- Job: hang a lift actuator from a beam in the column of a hospital bed mover.
- Datum: the axis of the actuator's upper pin, 10 mm in diameter.
- Above it: the flat underside of a welded steel tube with a 3 mm wall, 22 mm higher. The tube reaches from 3 mm in front of the axis to 22 mm behind it, with corners of R4.
- Around it: the actuator's forked end, with a slot 11.5 mm wide whose floor lies 14 mm below the axis.
- The actuator pulls down with up to 6 kN, at every lift.
- The pin is pushed in by hand from one side.
- 120 a year, indoors.

With 6 kN hanging from a 10 mm pin, plain S235 is enough if the lug nearly fills the slot. I use 10 mm plate, which leaves 0.75 mm at each side. The pin then bears with 6,000/(10 × 10) = 60 MPa.

The lower end is rounded to 11 mm about the pin. That clears the slot's floor by 3 mm and leaves 12 × 10 mm of steel beside the hole, at 50 MPa.

The beam's middle lies 9.5 mm behind the pin, so the weld is also bent. The rear flank therefore slopes out by 24 degrees and meets the beam at its rear edge. Between its rounded corners the beam is flat for 17 mm; over that length, pull and bending add up to about 155 MPa in the 10 mm plate.

The weld itself is thinner. The tube's 3 mm wall suits a fillet with a 3 mm throat on each side of the lug, and over 17 mm these two would see 6,000/(6 × 17) + 57,000/(6 × 17²/6) = about 255 MPa. The usual static limit for fillets on S235 is 208 MPa, so welding the flat alone is not enough. The weld must run all round and fill the gaps under the tube's rounded corners; over the full 25 mm its two long sides then see about 130 MPa.

The outline is laser-cut. The hole is drilled and reamed, because a cut edge is too rough for a pin, and has a 0.5 mm lead-in on the side where the pin enters.

The model, in build123d:

```python
"""Actuator lug, drawn lying flat: the pin's axis is z, y points up to the beam and x to the rear."""

import math
from collections import namedtuple
from build123d import *

DOWN = (0, 0, -1)
ON_BASE = (Align.CENTER, Align.CENTER, Align.MIN)
SLAB = 10
LEAD_IN = 0.5
PITCH = {3: 0.5, 4: 0.7, 5: 0.8, 6: 1, 8: 1.25, 10: 1.5, 12: 1.75}
ACTUATOR_Z = 660
PIN_D = 10
LUG_R = 11
BEAM = (25, 30, 3)
BEAM_Z = 697
Drilling = namedtuple("Drilling", "at along d depth kind blind sink spot", defaults=("plain", False, 0, None))


def facing(at, normal):
    return Plane(at, z_dir=normal).location


def drill_all(holes):
    """Blind threads have their core drilled three pitches further; sink is a 90 degree mouth, spot a counterbore."""
    for hole in holes:
        with Locations(facing(hole.at, hole.along)):
            Cylinder(hole.d / 2, hole.depth, align=ON_BASE, mode=Mode.SUBTRACT)
            if hole.kind == "tapped" and hole.blind:
                Cylinder((hole.d - PITCH[hole.d]) / 2, hole.depth + 3 * PITCH[hole.d], align=ON_BASE, mode=Mode.SUBTRACT)
            if hole.sink:
                Cone(hole.sink / 2, 0, hole.sink / 2, align=ON_BASE, mode=Mode.SUBTRACT)
            if hole.spot:
                Cylinder(hole.spot[0] / 2, hole.spot[1], align=ON_BASE, mode=Mode.SUBTRACT)


def through(places, t, d, kind="plain", **more):
    """Holes down through a plate that lies on z = 0."""
    return [Drilling((x, y, t), DOWN, d, t, kind, **more) for x, y in places]


def outline(corners, plane=Plane.XY):
    """A polygon of (x, y) or (x, y, radius) corners."""
    with BuildSketch() as shape:
        Polygon(*[corner[:2] for corner in corners], align=None)
        for x, y, radius in (corner for corner in corners if len(corner) > 2):
            fillet(shape.vertices().sort_by_distance((x, y, 0))[0], radius)
    face = shape.sketch.face()
    return plane * (face if face.normal_at().Z > 0 else -face)


LUG_HOLES = through([(0, 0)], SLAB, PIN_D, "reamed", sink=PIN_D + 2 * LEAD_IN)


def eye_point(angle):
    """How far beyond its pin the flanks of a lug would meet, if they were not rounded about the pin."""
    return LUG_R / math.tan(math.radians(angle) / 2)


top, angle = BEAM_Z - BEAM[1] / 2 - ACTUATOR_Z, 24
back = (top + eye_point(angle)) * math.tan(math.radians(angle)) - LUG_R
with BuildPart() as lug:
    extrude(outline([(-LUG_R, -eye_point(angle), LUG_R), (back, top), (-LUG_R, top, 3)]), SLAB)
    drill_all(LUG_HOLES)

result = lug.part
```
